Upper half of an infrared obstacle pod on a small drone. The sensor hears weak echoes, so light from the emitters must not reach the receiver inside the housing.

Datum: the receiver's centre on the split plane; x left, y aft, z up. The lower half meets this one at z = 0, on an outline from y -22 to 11 and about 27 mm wide, or 29.8 mm over the side ports.

The board's top is at z = -0.8. The receiver needs 8.6 x 5.8 mm round the datum. Emitters stand at (±9.5, 0.8), (0, -17.9) and (0, 6.9), look outward at z = 0 and each need 3.6 mm of width. The side ones look through 2.6 mm ports; the end ones look through windows held in the open ends. Each window has a flange 1 mm thick, 23.8 x 9 mm with round ends and centred on z = 0, which stands 1.2 to 2.2 mm inside the end. Screws 1.4 x 5 mm come up through the board at (±6.5, -11).

A light guide with a 4.6 mm spigot, 1.1 long, sits on the roof above the receiver, at z = 5.7. Loads are only those of handling. 100,000 a year.

Stray light is the problem here, so the roof carries its own screens. A closed well surrounds the receiver and a three-sided hood surrounds each emitter. Their 1.1 mm walls reach down to the board at z = -0.8, which closes them below. At the side emitters the hood's walls run on to the housing above z = 0, so that little light strays past the port there. Below z = 0 some can pass through the gap of about 1.6 mm between the board's edge and the housing into the lower half; the well and the board have to keep it from the receiver.

Injection moulding in ABS makes roof and screens in one piece. All walls stand along the draw, and the ports are split at z = 0, so no slide is needed.

Two 3.1 mm bosses reach the board and take the screws, which clamp lower half, board and roof together.

A level channel runs along the top at z = 5.7 and gives the light guide a flat seat. Its hole is 4.7 mm across, 0.1 mm over the spigot, and opens straight into the receiver's well. A groove in each end, 1.2 mm wide, holds the upper edge of its window with 0.1 mm of play on each face.

The model, in CadQuery:

```python
"""Pod top."""

import math
import cadquery as cq

WALL = 1.1
THIN = 1.0
DRAFT = 1
FIT = 0.1  # play between mouldings that are put together
SMALL = dict(d=1.4, length=5, head=2.7, high=1.16, pilot=1.1, clear=1.7, well=3.2, boss=3.1)
POD_CORE, POD_R = 7.4, 5.7  # half the flat, and the radius of the round sides
POD_ROWS = [(-22, POD_R, POD_R), (1.5, 6.3, 7), (11, POD_R, POD_R)]  # y, how far the side and the shoulder stand out
POD_FLAT, POD_LIP, POD_RIM = (6.6, POD_R), 1.6, 0.8  # half width and height of the channel on top; the lip round a window is bevelled out to the rim
PORT_D, PORT_BORE, PORT_X, PORT_Y = 5.2, 2.6, 14.9, 0.8
TURRET_SPIGOT = 4.6
POD_BOARD, POD_BOARD_Y, POD_BOARD_TOP, POD_SCREWS = (22, 27.8, 0.8), -5.5, -0.8, [(6.5, -11), (-6.5, -11)]
RECEIVER_WELL, EMITTER_IN, HOOD_HALF, HOOD_BACK = (8.6, 5.8), 1.5, 1.8, 0.9  # room round the receiver; the emitters' place from the board's edge, and their room beside and behind


def turned(points, angle, to=(0, 0)):
    c, s = math.cos(math.radians(angle)), math.sin(math.radians(angle))
    return [(to[0] + u * c - v * s, to[1] + u * s + v * c) for u, v in points]


def span(u0, u1, v0, v1):
    return [(u0, v0), (u1, v0), (u1, v1), (u0, v1)]


def around(at, size):
    return span(at[0] - size[0] / 2, at[0] + size[0] / 2, at[1] - size[1] / 2, at[1] + size[1] / 2)


def inset(points, by):
    """The outline moved inward, with mitred corners."""
    points = [cq.Vector(*p) for p in points]
    sides = list(zip(points, points[1:] + points[:1]))
    way = math.copysign(1, sum(a.cross(b).z for a, b in sides))
    normals = [cq.Vector(0, 0, way).cross(b - a).normalized() for a, b in sides]
    moved = [p + (m + n) * (by / (1 + m.dot(n))) for p, m, n in zip(points, normals[-1:] + normals, normals)]
    return [(p.x, p.y) for p in moved]


def tapered(points, start, end, draft=DRAFT):
    """The outline at level start, drawn to level end; it shrinks on the way by the draft."""
    lean = abs(end - start) * math.tan(math.radians(draft))
    return (
        cq.Workplane("XY", origin=(0, 0, start))
        .polyline(points).close()
        .workplane(offset=end - start)
        .polyline(inset(points, lean)).close()
        .loft(ruled=True)
    )


def peg(at, start, end, d, draft=DRAFT):
    """A round boss or core pin, d across at level start; it shrinks on the way up to level end by the draft."""
    length = end - start
    return cq.Solid.makeCone(d / 2, d / 2 - length * math.tan(math.radians(draft)), length, cq.Vector(*at, start), cq.Vector(0, 0, 1))


def pilot(at, face, screw, seat=THIN):
    """The cored hole for a tapping screw that enters at level face, through a seat of that thickness."""
    return peg(at, face - 0.01, face + screw["length"] - seat + 0.6, screw["pilot"], 0.5)


def stadium(y, wide, high, by):
    """The pod's section at y, moved in by so much: round sides, with a level top that may stand higher than the bottom is deep."""
    wide, high, low = wide - by, high - by, POD_R - by

    def quarter(x, height, start):
        return cq.Edge.makeEllipse(
            wide, height, cq.Vector(x, y, 0), cq.Vector(0, -1, 0), cq.Vector(1, 0, 0), start, start + 90
        )

    return cq.Wire.assembleEdges([
        quarter(POD_CORE, low, -90),
        quarter(POD_CORE, high, 0),
        cq.Edge.makeLine(cq.Vector(POD_CORE, y, high), cq.Vector(-POD_CORE, y, high)),
        quarter(-POD_CORE, high, 90),
        quarter(-POD_CORE, low, 180),
        cq.Edge.makeLine(cq.Vector(-POD_CORE, y, -low), cq.Vector(POD_CORE, y, -low)),
    ])


def pod_body(wall=0.0):
    sections = [stadium(y + wall * end, wide, high, wall) for (y, wide, high), end in zip(POD_ROWS, (1, 0, -1))]
    half, level = POD_FLAT[0] + wall / 2, POD_FLAT[1] - wall + 0.02
    channel = (
        cq.Workplane("XZ")
        .polyline([(half, level), (half + 2, level + 2.4), (-half - 2, level + 2.4), (-half, level)])
        .close()
        .extrude(120, both=True)
    )
    return cq.Workplane(obj=cq.Solid.makeLoft(sections, True)).cut(channel)


def pod_ends():
    """Each end of the pod: its y, and the way that it faces."""
    return (POD_ROWS[0][0], -1), (POD_ROWS[-1][0], 1)


def slot_size(by):
    """Length and height of the pod's end section, moved in by so much."""
    return 2 * (POD_CORE + POD_R - by), 2 * (POD_R - by)


def pod_end_plate(y0, y1, by):
    """A plate of the pod's end section, moved in by so much."""
    return cq.Workplane("XZ", origin=(0, y0, 0)).slot2D(*slot_size(by)).extrude(y0 - y1)


def pod_mouth(y, way):
    """The opening in one end of the pod, with the bevel of its lip."""
    run = (POD_LIP - POD_RIM) / 0.5
    return (
        cq.Workplane("XZ", origin=(0, y + way * 0.2, 0))
        .slot2D(*slot_size(POD_RIM - 0.2 * run))
        .workplane(offset=way * 0.7)
        .slot2D(*slot_size(POD_LIP))
        .workplane(offset=way * 4.5)
        .slot2D(*slot_size(POD_LIP))
        .loft(ruled=True)
    )


def emitters():
    """Where each infrared emitter stands on the pod's board, and the way that it looks."""
    side, end = (v / 2 - EMITTER_IN for v in POD_BOARD[:2])
    return [((-side, PORT_Y), 180), ((0, POD_BOARD_Y - end), 270), ((side, PORT_Y), 0), ((0, POD_BOARD_Y + end), 90)]


def emitter_hood(at, way):
    """Walls from the roof down to the board, behind and beside an emitter; at the sides they run on to the pod's wall."""
    back, reach = -HOOD_BACK - WALL, EMITTER_IN + 0.2
    half = [(reach, HOOD_HALF), (-HOOD_BACK, HOOD_HALF)], [(back, HOOD_HALF + WALL), (reach, HOOD_HALF + WALL)]
    plan = [*half[0], *((u, -v) for u, v in half[0][::-1]), *((u, -v) for u, v in half[1][::-1]), *half[1]]
    wings = [span(EMITTER_IN, PORT_X, side * HOOD_HALF, side * (HOOD_HALF + WALL)) for side in (1, -1) if way % 180 == 0]
    return [tapered(turned(plan, way, at), POD_BOARD_TOP, 8, -0.5), *(tapered(turned(wing, way, at), 0, 8, -0.5) for wing in wings)]


def pod_shell():
    port = (
        cq.Workplane("XZ", origin=(0, PORT_Y, 0))
        .polyline([(12.7, 0), (12.7, PORT_D / 2 + 0.2), (PORT_X - 0.4, PORT_D / 2), (PORT_X - 0.05, PORT_D / 2 - 0.4), (PORT_X, 0)])
        .close()
        .revolve(360, (0, 0, 0), (1, 0, 0))
    )
    shell = pod_body().union(port).union(port.mirror("YZ")).cut(pod_body(WALL))
    for y, way in pod_ends():  # a groove between rim and rib holds each window
        shell = shell.union(pod_end_plate(y - way * (WALL + 1.2), y - way * (WALL + 2.1), 0.4))
    # the openings through which the emitters look: to both sides, ahead and behind
    shell = shell.cut(cq.Workplane("YZ").center(PORT_Y, 0).circle(PORT_BORE / 2).extrude(PORT_X + 1, both=True))
    for y, way in pod_ends():
        shell = shell.cut(pod_mouth(y, way))
    return shell


# a closed well round the receiver and a hood round each emitter stand on the board, to keep the emitters' light from the receiver
screens = tapered(inset(around((0, 0), RECEIVER_WELL), -WALL), POD_BOARD_TOP, 8, -0.5)
screens = screens.cut(tapered(around((0, 0), RECEIVER_WELL), POD_BOARD_TOP, 8, 0.5))
for at, way in emitters():
    for wall in emitter_hood(at, way):
        screens = screens.union(wall)
screens = screens.intersect(pod_body(WALL / 2))

top = pod_shell().intersect(cq.Workplane("XY").box(300, 300, 20, centered=(True, True, False)))
top = top.union(screens)
for p in POD_SCREWS:
    top = top.union(cq.Workplane(obj=peg(p, POD_BOARD_TOP, POD_FLAT[1] - 0.5, SMALL["boss"], -DRAFT)))
for p in POD_SCREWS:
    top = top.cut(cq.Workplane(obj=pilot(p, POD_BOARD_TOP, SMALL, THIN + POD_BOARD[2])))
top = top.cut(cq.Workplane("XY", origin=(0, 0, 3)).circle((TURRET_SPIGOT + FIT) / 2).extrude(POD_FLAT[1] + 1 - 3))

result = top
```
